- Joins a drain hose to a sloping port on a waste cap.
- Port: female NPT 1/8 in PTFE, 10.29 across at the mouth, pitch 0.941, taper 1 in 16, 9.5 deep. Its axis points outward, 35° above level; the mouth's centre is 26.4 from the cap's axis.
- Three such ports sit in a row around the cap, 43° apart.
- Hoses: soft, 5 to 10 bore, coming from above. The hose end must be aimed upward and still seal.
- Clear passage: 2.5 at least.
- Load: 40 N along the hose end as it is pushed on. Screwing in should take no more than about 0.4 N m.
- Room: within 62 of the cap's axis once aimed.
- Water, alcohols, acetonitrile, dilute acid; 0 to 80 °C; no pressure.
- 6,000 a year.

A taper thread has no fixed stop, so the last turn can aim the hose end while the joint tightens. Fitted 6.4 deep, 1.5 past hand-tight, it is 0.09 tight on diameter.

A 31° bend adds to the port's 35°, so the hose leaves at 66°. The aimed tip stays about 55 from the cap's axis. Barbs of 6.7, 8.6 and 11.5 step up from a 5 mm tip, so each hose finds one that stretches it. An 8 mm hexagon takes a spanner.

PP resists the waste, and 6,000 a year suits moulding, parted in the plane of the bend. The bore is two straight cores that narrow toward the knee, so each can be drawn. One goes from 5 to 3.6, the other from 3.6 to 3.05, the narrowest point.

The 40 N push bends the thread at the port's mouth with 40 × 17.8 × sin 31° = 366 N mm, about 6 MPa. PP yields near 30.

CAD program (CadQuery, mm):

```python
"""Hose connector."""

import cadquery as cq
from math import cos, radians, sin, tan

NPT = (10.29, 0.941)
NPT_TAPER = 1 / 16
PIPE_THREAD_H, HEX_AF, HEX_H = 10, 8, 10
PIPE_GAUGE = 4.9
TUBE_D, BEND_R, BEND, BARB_BLEND, TIP_ROUND = 7.2, 15, 31, 0.8, 0.3
BARBS = [(11.5, 0), (8.6, 7.5), (7, 7.5), (7, 9.7), (8.6, 9.7), (5.9, 16.2), (5.9, 19.3), (6.7, 19.3), (5, 24.3), (5, 25.3)]
INLET_D, INLET_END_D, KNEE_D, OUTLET_D = 3.6, 3.05, 3.6, 5  # both bores narrow toward the bend
EDGE = 0.5


def slope(degrees):
    return tan(radians(degrees))


def pipe_d(z):
    """The pipe thread's major diameter, so far outside the port's mouth."""
    return NPT[0] + z * NPT_TAPER


def pipe_thread():
    """The male pipe thread from its tip."""
    start, end = (pipe_d(z - PIPE_GAUGE) for z in (EDGE, PIPE_THREAD_H))
    return [(start - 2 * EDGE, 0), (start, EDGE), (end, PIPE_THREAD_H)]


LEG = BEND_R * slope(BEND / 2)  # the connector's origin is its knee, where the axes of thread and barbs meet
PIPE_TIP = -LEG - HEX_H - PIPE_THREAD_H


def turned(*points):
    """A body turned about z, from (diameter, height) corners."""
    return cq.Workplane("XZ").polyline([(d / 2, z) for d, z in points]).close().revolve(360, (0, 0), (0, 1))


def at_barb_base(body):
    """Move a body from the origin to the base of the barbs, along their axis."""
    return body.translate((0, 0, LEG)).rotate((0, 0, 0), (0, 1, 0), BEND)


def connector_cores():
    """The bore: two straight cores that narrow from the thread and from the tip. They meet in the bend, square to the tip's."""
    lower = turned((0, PIPE_TIP), (OUTLET_D, PIPE_TIP), (KNEE_D, 2), (0, 2))
    beyond_knee = cq.Workplane("XY").box(10, 10, 10, centered=(True, True, False)).rotate((0, 0, 0), (0, 1, 0), BEND)
    upper = at_barb_base(turned((0, -LEG), (INLET_END_D, -LEG), (INLET_D, BARBS[-1][1]), (0, BARBS[-1][1])))
    return lower.cut(beyond_knee), upper


thread = turned((0, 0), *pipe_thread(), (0, PIPE_THREAD_H)).translate((0, 0, PIPE_TIP))
hex_r = HEX_AF / 2 / cos(radians(30))
hex_corners = [(hex_r * cos(radians(a)), hex_r * sin(radians(a))) for a in range(0, 360, 60)]
hexagon = cq.Workplane("XY", origin=(0, 0, -LEG)).polyline(hex_corners).close().extrude(-HEX_H)
bend = (
    cq.Workplane("XY", origin=(0, 0, -LEG))
    .circle(TUBE_D / 2)
    .revolve(BEND, (BEND_R, 0, 0), (BEND_R, 1, 0))
)
barbs = at_barb_base(turned((0, 0), *BARBS, (0, BARBS[-1][1])))

connector = thread.union(hexagon).union(bend).union(barbs)
connector = connector.edges("%CIRCLE").edges(">Z").fillet(TIP_ROUND)
connector = (
    connector.edges("%CIRCLE")
    .filter(lambda e: abs(e.radius() - TUBE_D / 2) < 1e-3)
    .edges(">Z")
    .fillet(BARB_BLEND)
)
for core in connector_cores():
    connector = connector.cut(core)

result = connector
```
